Bolts that hold a gantry beam to its column pass through a foot plate that sticks out 78 mm beyond the beam's upright steel side, and this part stiffens that ledge. It stands in the right angle between ledge and side, which is 368 mm high; the M16 bolts stand in a row 43.5 mm out from the side at 110 mm pitch, with washers 30 mm across, and the part goes midway between two of them. Each bolt can pull with 14.5 kN when the carriage hits its end stop. Two parts serve each side of each beam end, which makes 320 a year.

Two neighbouring bolts pulling 14.5 kN each, 43.5 mm from the wall, put 1.26 kN m into the gusset. A triangular plate carries that in its plane. I laser-cut it from 9.53 mm S235 and weld it to ledge and wall.

It is 135 mm high against the wall. The root section there is 9.53 x 135² / 6 = 28,900 mm³, so the stress is about 44 MPa. Along the ledge it reaches 60 mm: past the bolt line by 16.5, and still 18 short of the ledge's edge, which leaves room to weld round its toe.

Both tips are cut off square at 9.53 mm, since a sharp point would burn away under the arc. At 9.53 mm thick it leaves 35 mm to the washers on either side, enough for a socket.

The model, in build123d:

```python
"""Gusset."""

from build123d import *

T10 = 9.53
GUSSET_W = 60
GUSSET_H = 135
UP = (0, 0, 1)


def holes(diameter, points):
    """Round holes in the sketch that is open."""
    with Locations(*points):
        Circle(diameter / 2, mode=Mode.SUBTRACT)


def cut_plate(outline, thickness, *drilled):
    """Plate with straight edges, lying on z = 0; drilled: (diameter, points)."""
    with BuildPart() as plate:
        with BuildSketch():
            Polygon(*outline, align=None)
            for diameter, points in drilled:
                holes(diameter, points)
        extrude(amount=thickness, dir=UP)
    return plate.part


result = cut_plate([(0, 0), (GUSSET_W, 0), (GUSSET_W, T10), (T10, GUSSET_H), (0, GUSSET_H)], T10)
```
